Staff reach into a cleaning robot beside its drive chain, so the sprockets and lower run need a shield; 120 a year. The datum is midway between the axles, at axle height, on the inner face of the side plate. The axles are at ±209.5 mm. Chain on sprocket measures 85 mm across and fills the space from 2 to 19 mm off the plate; 56 mm sprocket hubs go on to 29 mm. At mid-length the lower run climbs to 57 mm above the datum, over an arch 156 mm wide whose top is 28 mm up. A roller brush is drawn out through that arch, which must stay open. Moving parts begin 24 mm off the plate. M4 threads wait at ±245 mm, 56 mm down. The shield must go on from below with axles and chain in place.

The room is tight: chain up to 19 mm from the plate, moving parts from 24 mm. A 1.5 mm sheet fits between them, with its wall from 20.5 to 22 mm. I use 5052 aluminium, laser-cut and bent, which needs no paint.

The lower edge turns in under the chain and then down into a foot, which lies on the plate and has two 4.5 mm screw holes. The ends are folded in to keep fingers from the sprockets. These end flaps stop 8 mm above the lower bend, so the folds don't collide.

The top stays open. Slots 60 mm wide run up from the axles and out of the top edge, so the guard rises past the 56 mm hubs with everything mounted.

But above each hub the slot alone would bare the chain on the sprocket, 60 mm wide and 20 mm high, where the upper run meets the teeth and can draw a finger in. So each slot has a cover of the same sheet, 100 mm wide, from the axle to 65 mm above it, with a 60 mm notch for the hub. It is a piece of its own, as the guard couldn't rise past the hubs with its slots closed. The cover is flat, so the same piece, turned over, fits the other end. Two M4 x 30 screws hold it to the side plate on 23 mm spacers, 8 mm thick and 57 mm above the axle: one straight over it, one 40 mm nearer the guard's end. There they clear both chain and guard. I ask the side plate's designer for four M4 threads in each plate, 57 mm above the datum at ±209.5 and ±249.5 mm. The screws go 5.5 mm into the 6 mm plate, so they don't touch the axle housings on its outer face. The cover too comes up from below with axles and chain in place, but before the gearbox and the dirt bin, while its screws can be reached, and the guard then rises behind it. With its screw heads it stands 27 mm off the plate, but beside the axles only the hubs move that close. Fingers can still come in over the open top and, even with the roller in, at the sides of the arch, where the gap to the plate is 20.5 mm. So the drives must be switched off before anyone reaches in.

The roller's arch cuts away the lower part of the middle and would leave only a 20 mm strip between the halves. The wall therefore rises there to 68 mm above the axles. The 40 mm band over the arch joins the halves and covers the raised chain.

The model, in CadQuery:

```python
"""Chain guard (result). x runs along the side plate and y up, both from the brief's datum; z = 0 is the robot's middle, and the plate's inner face lies at z = PLATE_IN = 242.5."""

import cadquery as cq

HALF_W = 300
SKIN = 1.5
BEAM = 50
PLATE_T, PLATE_OUT = 6, HALF_W - SKIN - BEAM
PLATE_IN = PLATE_OUT - PLATE_T
TYRE_D = 250
AXLE_X = 209.5
AXLE_Z = TYRE_D / 2
TUNNEL_R = 78  # the roller brush slides out sideways through this arch in side plate and guard
GUARD_IN, GUARD_HALF, GUARD_END, GUARD_SCREWS = 220.5, 48, AXLE_X + 50, [(-245, -56), (245, -56)]
BRUSH_D = 150
CLEAR = {3: 3.4, 4: 4.5, 5: 5.5, 6: 6.6, 8: 9, 10: 11}
BRUSH_Z = BRUSH_D / 2


def make_chain_guard():
    foot, brim, flap = PLATE_IN - SKIN / 2, GUARD_HALF + 15, GUARD_END + 4
    r_in, r_out = SKIN, 2 * SKIN  # bend radii
    low, high = -GUARD_HALF - SKIN / 2, -GUARD_HALF + SKIN / 2
    inner, outer = flap - SKIN / 2, flap + SKIN / 2

    guard = (
        cq.Workplane("YZ")
        .moveTo(-brim, PLATE_IN - SKIN)
        .hLineTo(low - r_in)
        .tangentArcPoint((r_in, -r_in))
        .vLineTo(GUARD_IN + r_out)
        .tangentArcPoint((r_out, -r_out))
        .hLineTo(GUARD_HALF)
        .vLineTo(GUARD_IN + SKIN)
        .hLineTo(high + r_in)
        .tangentArcPoint((-r_in, r_in))
        .vLineTo(PLATE_IN - r_out)
        .tangentArcPoint((-r_out, r_out))
        .hLineTo(-brim)
        .close()
        .extrude(GUARD_END, both=True)
    )

    # the ends are folded in to keep fingers from the sprockets
    ends = (
        cq.Workplane("XZ", origin=(0, GUARD_HALF, 0))
        .moveTo(-outer, foot)
        .vLineTo(GUARD_IN + r_out)
        .tangentArcPoint((r_out, -r_out))
        .hLineTo(outer - r_out)
        .tangentArcPoint((r_out, r_out))
        .vLineTo(foot)
        .hLineTo(inner)
        .vLineTo(GUARD_IN + SKIN + r_in)
        .tangentArcPoint((-r_in, -r_in))
        .hLineTo(-inner + r_in)
        .tangentArcPoint((-r_in, r_in))
        .vLineTo(foot)
        .close()
        .extrude(2 * GUARD_HALF - 8)
    )

    tab = (
        cq.Workplane("XY", origin=(0, 0, GUARD_IN))
        .box(260, GUARD_HALF + 20, SKIN, centered=(True, False, False))
        .edges("|Z")
        .fillet(10)
    )

    tunnel_top = BRUSH_Z + TUNNEL_R - AXLE_Z
    tunnel = (
        cq.Workplane("XY", origin=(0, -2 * AXLE_Z, GUARD_IN))
        .box(2 * TUNNEL_R, tunnel_top + 2 * AXLE_Z, PLATE_IN - GUARD_IN, centered=(True, False, False))
        .edges("|Z")
        .fillet(TUNNEL_R - 10)
    )

    slots = (
        cq.Workplane("XY", origin=(0, 0, GUARD_IN))
        .pushPoints([(-AXLE_X, GUARD_HALF), (AXLE_X, GUARD_HALF)])
        .slot2D(2 * GUARD_HALF + 60, 60, 90)
        .extrude(SKIN)
    )

    screws = (
        cq.Workplane("XY", origin=(0, 0, PLATE_IN))
        .pushPoints(GUARD_SCREWS)
        .circle(CLEAR[4] / 2)
        .extrude(-SKIN)
    )

    return guard.union(ends).union(tab).cut(tunnel).cut(slots).cut(screws)


result = make_chain_guard()
```
